- The rear shell of a drone's tilting camera head. Datum: tilt axis; x aft, y right, z up.
- It tilts 90°, from level to down, ahead of a fixed bar at x 13.2. The supports' inner faces are at y ±10.3.
- Front plate: meets it at x -6.5 on an outline 19.8 wide and 19.4 high. Its bosses for 1.4 mm screws end at x -2, at (y, z) = (-4.5, 6.2) and (5.2, -6.2).
- Hollow trunnions, 8.2 mm across with a 6 mm bore, enter from both sides to y -7.8 and 8.4. The camera's flex lead leaves through the right one, at x -2.4.
- A motor, 6 mm across, lies on the axis from the left up to y 5. Its shaft, with flats 1.5 apart, reaches y 7.1 and gives 30 mN·m at most.
- The right trunnion has a stop lug 20° wide, centred 45° above aft, out to radius 5.4.
- An angle sensor at y 14.7 to 16.5 needs turning by a D-shaped key, 2.4 mm across with its flat 0.8 from the axis.
- 100,000 a year; the mould may have two slides.

Drive, bearings, end stops and sensor key all meet in this one shell, so I put them in a single ABS moulding. The tool opens along the lens's axis, and a slide on each side forms the trunnion holes.

Walls are 1.1 mm. The back lies 8.5 mm behind the axis and is drawn in to 16.8 mm high there. Its corners then sweep a radius of 12 mm, against 12.9 at full height, and pass the bar by 1.2.

The holes are 8.45 mm across. The right one opens into a sector of 110°; with the 20° lug in it, the head can turn 90°.

On the right wall two jaws, 1.56 mm apart at their front edge and 1.53 at the shaft, grip the shaft's flats. They are open toward the middle, so the head slides sideways on to the motor. From the web behind them a 3 mm axle runs out through the hollow trunnion and ends in the sensor's D-shaped key. The right slide forms it too.

The screws enter from the back through deep counterbores and clamp on 1 mm of plastic.

The part in build123d (millimetres):

```python
"""Camera housing."""

import functools
import math
from collections import namedtuple
from build123d import *

ADD = Mode.ADD
CUT = Mode.SUBTRACT
SIDES = (-1, 1)  # left, right
WALL = 1.1
DRAFT = 1
Screw = namedtuple("Screw", "d head high pilot clear sunk boss")
SMALL = Screw(1.4, 2.7, 1.16, 1.1, 1.6, 3, 3.2)
SEAT = 1
TILT = 90
HEAD_W = 19.8
HEAD_H = 19.4
HEAD_R = 2.8
HEAD_SEAM = -6.5
HEAD_BACK = 8.5
HEAD_SCREWS = [(-4.5, 6.2), (5.2, -6.2)]
HEAD_BOSS_X = -2
POD_OUT = 15
TRUNNION_D = 8.2
STOP_R = 5.4
STOP_ANGLE = 20
DRIVE_FLATS = 1.5
FORK, FORK_HALF, FORK_FRONT = (5.2, 7.3), 2.4, -1.6  # y from and to of the slot for the drive's shaft
STUB_D, STUB_KEY, STUB_FLAT = 3, 2.4, 0.8  # the head's stub axle, which turns the angle sensor
SENSOR_HIGH = 1.8
CAP_SEAT = 0.3


def slope(degrees):
    return math.tan(math.radians(degrees))


def turned(point, degrees):
    c, s = math.cos(math.radians(degrees)), math.sin(math.radians(degrees))
    return (point[0] * c - point[1] * s, point[0] * s + point[1] * c, *point[2:])


def rect(x0, x1, y0, y1, r=0):
    return [(x0, y0, r), (x1, y0, r), (x1, y1, r), (x0, y1, r)]


def flipped(corners, side):
    return [(x, side * y, *r) for x, y, *r in corners]


def grown(corners, by):
    """The outline moved outward: by one distance, or by one for each edge."""
    n = len(corners)
    by = by if isinstance(by, list) else [by] * n
    points = [Vector(*c[:2]) for c in corners]
    hand = math.copysign(1, sum(a.cross(b).Z for a, b in zip(points, points[1:] + points[:1])))
    out = []
    for k, corner in enumerate(corners):
        a, b = (points[k] - points[k - 1]).normalized(), (points[(k + 1) % n] - points[k]).normalized()
        turn = a.cross(b).Z
        moved = points[k] + (a * by[k] - b * by[k - 1]) * (hand / turn)
        radius = corner[2] if len(corner) > 2 else 0
        out.append((moved.X, moved.Y, radius and max(radius + math.copysign(1, turn * hand) * (by[k] + by[k - 1]) / 2, 0.2)))
    return out


def outline(corners):
    """A sketch through corners (x, y) or (x, y, radius)."""
    points, ends = [Vector(*c[:2]) for c in corners], []
    for k, corner in enumerate(corners):
        p, radius = points[k], corner[2] if len(corner) > 2 else 0
        a, b = (points[k - 1] - p).normalized(), (points[(k + 1) % len(points)] - p).normalized()
        half = math.acos(a.dot(b)) / 2
        ends.append((p + a * (radius / math.tan(half)), p + (a + b).normalized() * (radius / math.sin(half) - radius), p + b * (radius / math.tan(half))))
    edges = []
    for (start, middle, end), following in zip(ends, ends[1:] + ends[:1]):
        if (end - start).length > 1e-6:
            edges.append(Edge.make_three_point_arc(start, middle, end))
        edges.append(Edge.make_line(end, following[0]))
    return Face(Wire(edges))


def tiers(levels, mode=ADD, on=Plane.XY):
    """Straight flanks from outline to outline; levels are (height, corners)."""
    return loft([on.offset(z) * outline(corners) for z, corners in levels], ruled=True, mode=mode)


def pad(corners, z0, z1, mode=ADD, draft=DRAFT, on=Plane.XY):
    """An outline extruded from z0 to z1, drawing in by its draft."""
    if not draft:
        return extrude(on.offset(z0) * outline(corners), abs(z1 - z0), dir=on.z_dir * (z1 - z0), mode=mode)
    return tiers([(z0, corners), (z1, grown(corners, -abs(z1 - z0) * slope(draft)))], mode, on)


def pegs(places, d, z0, z1, mode=ADD, draft=DRAFT, on=Plane.XY):
    """Round bosses or holes, d across at z0, drawing in toward z1."""
    high = abs(z1 - z0)
    seats = [Plane(on.from_local_coords((x, y, z0)), on.x_dir, on.z_dir * (z1 - z0)) for x, y in places]
    add([Solid.make_cone(d / 2, d / 2 - high * slope(draft), high, s) if draft else Solid.make_cylinder(d / 2, high, s) for s in seats], mode=mode)


def sector(r0, r1, a0, a1):
    """Corners of a ring's sector, for a cutter."""
    steps = [a0 + (a1 - a0) * k / 4 for k in range(5)]
    return [turned((r1, 0), a) for a in steps] + [turned((r0, 0), a) for a in reversed(steps)]


MIDDLE = [(0, 0)]


def head_section(wide, high, wall=0):
    return rect(wall - wide / 2, wide / 2 - wall, wall - high / 2, high / 2 - wall, HEAD_R - wall)


@functools.cache
def head_skin(wall=0):
    """The camera housing's outer body or, with a wall, its room."""
    full, rounding = head_section(HEAD_W, HEAD_H, wall), HEAD_BACK - 2.2
    with BuildPart() as skin:
        tiers([(HEAD_SEAM - wall, full), (rounding - wall / 3, grown(full, -0.2)), (HEAD_BACK - wall, head_section(HEAD_W - 1.6, HEAD_H - 2.6 + wall, wall))], on=Plane.YZ)
    return skin.part


def trunnion_hole(side):
    """Cuts a bearing in the housing's side; the right one has the sector whose ends stop the tilt."""
    with BuildPart() as cutter:
        pegs(MIDDLE, TRUNNION_D + 0.25, -side * (HEAD_W / 2 - WALL - 0.6), -side * 2 * HEAD_W, draft=0, on=Plane.XZ)
        if side > 0:
            pad(sector(2, STOP_R + 0.35, -TILT / 2 - STOP_ANGLE / 2, TILT / 2 + STOP_ANGLE / 2), -(HEAD_W / 2 - WALL - 0.6), -2 * HEAD_W, draft=0, on=Plane.XZ)
    return cutter.part


with BuildPart() as housing:
    add(head_skin())
    with BuildPart(mode=CUT):
        add(head_skin(WALL))
        pegs(HEAD_SCREWS, SMALL.sunk + 1.9, HEAD_BOSS_X, HEAD_BACK, CUT, -DRAFT / 2, Plane.YZ)
        for way in SIDES:  # the fork that fits the drive's flats closely, on the right wall
            pad(flipped(rect(FORK[0], HEAD_W, DRIVE_FLATS / 2 + 0.03, FORK_HALF), way), FORK_FRONT, HEAD_BACK, CUT, -DRAFT / 2, Plane.YZ)
        pad(rect(FORK[1], HEAD_W, -FORK_HALF + 0.5, FORK_HALF - 0.5), FORK_FRONT, HEAD_BACK, CUT, -DRAFT / 2, Plane.YZ)
    pegs(HEAD_SCREWS, SMALL.sunk, HEAD_BOSS_X + SEAT, HEAD_BACK + 1, CUT, -DRAFT / 2, Plane.YZ)
    pegs(HEAD_SCREWS, SMALL.clear, HEAD_BOSS_X, HEAD_BACK, CUT, 0, Plane.YZ)
    add([trunnion_hole(side) for side in SIDES], mode=CUT)
    y_key, y_end = POD_OUT - CAP_SEAT - 0.5, POD_OUT - CAP_SEAT + SENSOR_HIGH  # the stub axle
    pegs(MIDDLE, STUB_D, -FORK[1] - 0.5, -y_key, draft=DRAFT / 2, on=Plane.XZ)
    with BuildPart() as key:
        pegs(MIDDLE, STUB_KEY, -y_key, -y_end, draft=0, on=Plane.XZ)
        chamfer(key.edges().group_by(Axis.Y)[-1], 0.3)
        pad(rect(-STUB_D, STUB_D, STUB_FLAT, STUB_D), -y_key, -y_end, CUT, 0, Plane.XZ)

result = housing.part
```
